- Carries one end of a toy gearbox's cross shaft in the ABS case and limits the shaft's end float.
- Datum: shaft axis; Z 0 is the case's middle plane, Z positive toward this bearing.
- Shaft: 3 mm steel hexagon; the bush must stay put on it.
- The output gear on the same shaft has a flat face at Z −1.6 to push against.
- Bearing: 5.8 mm bore from Z 6.7 to a shoulder at Z 9.2, with a 4 mm opening beyond. Leave 0.2 mm of float there.
- A wheel's teeth pass 3.15 mm from the shaft's axis near Z 0.
- 115 rpm, greased; up to 6.9 N of gear load at stall.
- 100,000 a year.

The end float should come from mouldings, not from a worker's setting. So the bush is 10.6 mm long, from the gear's face at Z −1.6 to Z 9.0. Pressed home against the gear, it leaves the 0.2 mm asked at the shoulder.

Its outside is 5.6 mm at the widest, which gives 0.2 mm of play at the bore's inner end and stays at least 0.35 mm clear of the passing teeth. It tapers slightly toward the shoulder. Acetal slides well in ABS. The mould parts at Z 4.7, inboard of the bearing, so no seam runs in it.

The hexagonal bore grips only over its last 2.8 mm, under the bearing end, on six small ribs that are 0.2 mm tight across opposite flats. The rest of the bore is wider, so the shaft enters easily and the pressing force stays low.

The part in build123d (millimetres):

```python
"""Shaft bush. The cross shaft's journal in the right half of the case. Pressed home against the output gear, it sets the end float"""

import math
from build123d import *

DRAFT = 1                   # degrees, on whatever lies along the pull
SEAT_L = 2.8                # a press fit is straight for this length, and drafted beyond it
GRIP = 0.2
SEAT_PLAY = 0.1
CRUSH_W = 0.25
LEAD_IN = 0.3
OUTPUT_FROM = 1.6
SLEEVE_D = 5.6
BUSH_END = 9
SHAFT_AF = 3
CASE_HALF = 9
CASE_WALL = 1.3
ON_BASE = (Align.CENTER, Align.CENTER, Align.MIN)


def hexagon(across_flats):
    with BuildSketch() as sketch:
        RegularPolygon(across_flats / 2, 6, major_radius=False)
    return sketch.sketch


def ribbed_hexagon(across_flats):
    """The section of a hole that grips a hexagon bar of that size, with a crush rib on each flat."""
    with BuildSketch() as sketch:
        add(hexagon(across_flats + SEAT_PLAY))
        with PolarLocations(across_flats / 2, 6, 90):
            Rectangle(GRIP, CRUSH_W, mode=Mode.SUBTRACT)
    return sketch.sketch


def layer(sketch, start, end, taper=0, mode=Mode.ADD):
    """Extrudes a sketch from one level to another; with a taper it narrows on the way."""
    way = (0, 0, math.copysign(1, end - start))
    with BuildPart() as slab:
        extrude(Pos(0, 0, start) * sketch, amount=abs(end - start), dir=way)
        if taper:
            draft(slab.faces() - slab.faces().filter_by(Plane.XY), Plane((0, 0, start), z_dir=way), taper)
    add(slab.part, mode=mode)


def post(places, diameter, start, end, taper=0, mode=Mode.ADD):
    """Round bosses or holes; with a taper they narrow from start to end."""
    height = abs(end - start)
    with Locations(*[Location((*place, start), (0 if end > start else 180, 0, 0)) for place in places]):
        if taper:
            Cone(diameter / 2, diameter / 2 - height * math.tan(math.radians(taper)), height, align=ON_BASE, mode=mode)
        else:
            Cylinder(diameter / 2, height, align=ON_BASE, mode=mode)


def peg(places, diameter, start, end, straight=SEAT_L, taper=2.5):
    """A peg that is straight at its root, then tapers, and ends in a lead-in."""
    way, length = math.copysign(1, end - start), abs(end - start) - LEAD_IN
    straight = min(straight, length)
    if straight:
        post(places, diameter, start, start + way * straight)
    if length > straight + 0.01:
        post(places, diameter, start + way * straight, start + way * length, taper)
    post(places, diameter - 2 * (length - straight) * math.tan(math.radians(taper)), start + way * length, end, 45)


def journal(places, diameter, start, end):
    peg(places, diameter, start, end, 0, DRAFT)


def hex_seat(start, end, entry):
    """A hexagonal bore that grips the cross shaft on ribs at its start, and widens beyond them; the shaft comes in at the level entry."""
    way = math.copysign(1, end - start)
    layer(ribbed_hexagon(SHAFT_AF), start, start + way * SEAT_L, mode=Mode.SUBTRACT)
    layer(hexagon(SHAFT_AF + SEAT_PLAY), start + way * SEAT_L, end, -DRAFT * 0.6, Mode.SUBTRACT)
    post([(0, 0)], SHAFT_AF + 3 * LEAD_IN, entry, entry + math.copysign(2 * LEAD_IN, start + end - 2 * entry), 45, Mode.SUBTRACT)


SLEEVE_SEAT = CASE_HALF - CASE_WALL - 1
BUSH_PARTING = SLEEVE_SEAT - 2

with BuildPart() as bush:
    journal([(0, 0)], SLEEVE_D, BUSH_PARTING, -OUTPUT_FROM)
    peg([(0, 0)], SLEEVE_D, BUSH_PARTING, BUSH_END)
    hex_seat(BUSH_END, -OUTPUT_FROM, -OUTPUT_FROM)

result = bush.part
```
